A roller conveyor rests on four legs, and each leg needs a head that bolts to the frame above.

- Leg: 50 mm square tube beneath, joined for good.
- Frame: a flat flange above, from 27 mm outside the leg's axis to 23 mm inside it.
- Two M8 screws from below, on the leg's centre line, 36 mm each side of its axis, along the conveyor. Their heads are 13 mm across.
- A gusset on the leg's inner face supports this piece from below and reaches 45 mm inward.
- Load: 1.1 kN, if an uneven floor leaves two legs carrying the conveyor and two 50 kg cartons.
- 600 a year.

The screws have to sit beside the leg, where a key can reach them. At 36 mm from the axis a 13 mm head clears the tube by 4.5 mm, enough for a small weld.

The plate is 100 mm square and set off centre. It ends 1 mm beyond the leg's outer face but runs 49 mm past the inner one, so the whole gusset has metal above it.

At 8 mm thick it is strong enough even if one screw took the full load. Spreading at 45 degrees, that load bends a strip 22 mm wide at the leg's face: 1,100 x 11 mm of lever over a modulus of 235 mm³ is about 52 MPa, under a quarter of the steel's yield strength of 235 MPa. The holes are 9 mm, which gives the legs a little play to line up with the frame.

S235 plate, laser cut with 5 mm corners, is all it takes. The plates are tumbled before welding, which deburrs the 600 without handwork.

CAD program (build123d, mm):

```python
"""Leg plate. The origin is the middle of its underside; the leg's axis is at y = -24, and +y points inward."""

from types import SimpleNamespace as Sizes
from typing import NamedTuple
from build123d import *

Z = Vector(0, 0, 1)
PITCH = {2.5: 0.45, 3: 0.5, 4: 0.7, 5: 0.8, 6: 1, 8: 1.25, 10: 1.5, 12: 1.75, 16: 2, 9.73: 0.907, 17: 1, 25: 1.5, 28: 1}  # 9.73 is G1/8; the last three are fine threads
CLEAR = {2.5: 2.9, 3: 3.4, 4: 4.5, 5: 5.5, 6: 6.6, 8: 9, 10: 11, 12: 13.5, 16: 17.5}


class Holes(NamedTuple):
    """Like holes: (mouth, way in) of each, diameter, depth, tapped depth, countersink, and whether they are reamed."""
    places: list
    d: float
    depth: float
    thread: float = 0
    sink: float = 0
    reamed: bool = False


def along(points, way=-Z):
    return [(Vector(p), way) for p in points]


def frame(origin, z=Z, x=None):
    return Plane(origin=origin, z_dir=z, x_dir=x).location


CONV = Sizes(x0=-2290, x1=-874, y=115, w=830, z0=360, z1=605, t=3, flange=50, bend=3)
LEG = Sizes(side=50, wall=4, r=6, inset=52, y=388, z0=81, plate=(100, 100, 8), plate_shift=24, pitch=72, plug=16, brace_z=160, gusset=(45, 62, 4))
LEG.length = CONV.z0 - LEG.plate[2] - LEG.z0


def turned(points, mode=Mode.ADD):
    """Revolves the outline (radius, z) about z."""
    with BuildSketch(Plane.XZ) as section:
        Polygon(*points, align=None)
    revolve(section.sketch, Axis.Z, mode=mode)


def core_drill(d):
    return round((d - PITCH[d]) * 10 + 0.01) / 10


def hole_shape(h, clear):
    r, core = h.d / 2, core_drill(h.d) / 2 if h.thread else 0
    mouth = [(0, 1), (h.sink / 2 + 1, 1), (r, r - h.sink / 2)] if h.sink else [(0, clear), (r, clear)]
    floor = [(r, -h.thread), (core, -h.thread), (core, -h.depth)] if 0 < h.thread < h.depth else [(r, -h.depth)]
    with BuildPart() as hole:
        turned([*mouth, *floor, (0, -h.depth - 0.3 * h.d * h.reamed)])
    return hole.part


def drill(*sets, clear=0.0):
    """Drills, taps and countersinks; clear starts the cut above a mouth that is slanted or round."""
    for h in sets:
        hole = hole_shape(h, clear)
        with Locations(*[frame(p, -way) for p, way in h.places]):
            add(hole, mode=Mode.SUBTRACT)


def break_edges(t, size):
    """Chamfers both edges of each cut face of a sheet that is t thick; a size of 0 leaves them as cut."""
    def across(e):
        return abs(e.length - t) < 1e-6

    if size:
        chamfer([e for cut in faces() if any(map(across, cut.edges())) for e in cut.edges() if not across(e)], size)


def plate(long, wide, t, r, *holes, edge=0.0):
    with BuildPart() as flat:
        with BuildSketch():
            RectangleRounded(long, wide, r)
        extrude(amount=t)
        break_edges(t, edge)
        drill(*holes)
    return flat.part


result = plate(*LEG.plate, 5, Holes(along([(k * LEG.pitch / 2, -LEG.plate_shift, LEG.plate[2]) for k in (-1, 1)]), CLEAR[8], LEG.plate[2]))
```
